Inner half of the fold joint in a drone's side arm. Distances run inward from the joint plane, where it meets the outer half's flat face.

- Inner arm tube: 50 mm outside, 47 inside, ends at 62 mm; a stop ring, 3 mm thick with a 47 mm bore, sits against it
- Locking collar: bore 53.4 mm; its lip, bore 50.3 mm, pulls outward at 10 mm and slides back 42 mm to unlock
- Hinge: upright pin, 6 x 28 mm, in the joint plane, 17.5 mm off the arm's axis
- Outer half's knuckle: 13 mm thick, with a 2 mm friction washer each side to be squeezed by a fifth. It swings 95° and stops on a flat 8.5 mm from the pin.
- A 15 mm wire loom passes through the middle
- Locked: 93 N m bending. Folded: 10 N m on the pin.
- 200 a year

Nearly everything here is round about the arm's axis, so it is turned from 6061-T6; ears and slot are then milled and the pin hole reamed through both ears.

The 53 mm head passes inside the collar and leaves a ledge for its lip. Behind it a smooth 50 mm barrel guides the collar. Bored out to 44 mm, the barrel sees 93,000 / 4,900 = 19 MPa. A 17 mm hole in the web passes the loom.

The ears are 16.2 mm apart, which squeezes each washer to 1.6 mm. The slot's floor slopes so that the knuckle's flat lands on it at 95°.

The pin lies in 5.9 mm of each ear and ends below the surface, so the collar slides over it. Folded, each ear carries about 450 N, 13 MPa.

A 46.7 mm spigot, 35 mm long, is bonded into the tube, with two M4 screws as a second hold.

The part in CadQuery (millimetres):

```python
"""Side fork. z = 0 is the joint plane and z points outward, so the brief's inward distances are negative here; x points to the hinge pin, y up."""

import cadquery as cq

LEAD_IN = 0.5
PRESS = 0.02
SIDE_SWING = 95
CROSS_D = 50
TUBE_WALL = 1.5
TUBE_SCREW = 15  # from a tube's end
FOLD_BORE = 17
FOLD_MOUTH = 1
HEAD_D = 53
PIN_D, PIN_L, PIN_OFF = 6, 28, 17.5
EAR_GAP = 16.2
EAR_TIP = 7.5
EAR_FLANK = 10
STOP_FLAT, SLOT_REACH = 8.5, 22  # from the pin: the knuckle's flat, which lands on the floor of the fork's slot; that slot's ends
FORK_HEAD, BARREL_D, FORK_BARREL, FORK_WEB, FORK_RECESS_D, STOP_RING_BORE, STOP_RING_T = 10, 50, 59, 16, 44, 47, 3
SPIGOT, SPIGOT_WALL = 35, 4
TUBE_GAP = 0.3
FORK_SEAT = FORK_BARREL + STOP_RING_T


def tube_screws(diameter, z):
    """One screw from above and one from the side."""
    above = cq.Workplane("XZ", origin=(0, diameter / 2, z)).circle(2).extrude(8)
    side = cq.Workplane("YZ", origin=(diameter / 2, 0, z)).circle(2).extrude(-8)
    return above.union(side)


def spigot_radii(tube):
    outside = tube / 2 - TUBE_WALL - TUBE_GAP / 2
    return outside, tube / 2 - TUBE_WALL - SPIGOT_WALL


def fork_profile(tube):
    """Outside and inside, each from the ears to the spigot's end."""
    (spigot, hollow), head, barrel, end = spigot_radii(tube), HEAD_D / 2, BARREL_D / 2, -FORK_SEAT - SPIGOT
    seat, way = STOP_RING_BORE / 2 - TUBE_GAP / 2, FOLD_BORE / 2
    outside = [(head - 4, EAR_TIP), (head, EAR_TIP - 4), (head, -FORK_HEAD), (barrel, -FORK_HEAD), (barrel, LEAD_IN - FORK_BARREL), (barrel - LEAD_IN, -FORK_BARREL), (seat, -FORK_BARREL)]
    if seat - spigot > 0.1:
        outside += [(seat, -FORK_SEAT), (spigot, -FORK_SEAT)]
    outside += [(spigot, end + 1), (spigot - 1, end)]
    inside = [(way + FOLD_MOUTH, EAR_TIP), (way + FOLD_MOUTH, 0), (way, -FOLD_MOUTH), (way, FOLD_MOUTH - FORK_WEB), (way + FOLD_MOUTH, -FORK_WEB), (hollow, -FORK_WEB), (hollow, end)]
    return outside, inside


FORK_RECESS = (-FORK_WEB - 2, 4 - FORK_BARREL)


def fork_slot():
    return cq.Sketch().rect(2 * SLOT_REACH, EAR_GAP).vertices().fillet(6.1)


def slot_floor(swing):
    """Lies where the knuckle's flat comes to rest."""
    return (
        cq.Workplane("XY", origin=(PIN_OFF, 0, 0))
        .transformed(rotate=(0, swing - 90, 0))
        .workplane(offset=-STOP_FLAT)
    )


def fork(tube, swing):
    outside, inside = fork_profile(tube)
    body = cq.Workplane("XZ").polyline(outside + inside[::-1]).close().revolve(360, (0, 0, 0), (0, 1, 0))

    recess = (
        cq.Workplane("XY", origin=(0, 0, FORK_RECESS[1]))
        .circle(FORK_RECESS_D / 2)
        .extrude(FORK_RECESS[0] - FORK_RECESS[1])
    )
    flank = cq.Workplane("XY", origin=(EAR_FLANK - HEAD_D / 2, 0, 0)).rect(HEAD_D, HEAD_D).extrude(EAR_TIP)
    slot = slot_floor(swing).placeSketch(fork_slot()).extrude(HEAD_D)

    pin_face = cq.Workplane("XZ", origin=(PIN_OFF, HEAD_D / 2, 0))
    pin_access = pin_face.circle(4).extrude((HEAD_D - PIN_L) / 2)
    pin = pin_face.circle((PIN_D - PRESS) / 2).extrude(HEAD_D)

    return (
        body.cut(recess)
        .cut(flank)
        .cut(slot)
        .cut(pin_access)
        .cut(pin)
        .cut(tube_screws(tube, -FORK_SEAT - TUBE_SCREW))
    )


result = fork(CROSS_D, SIDE_SWING)
```
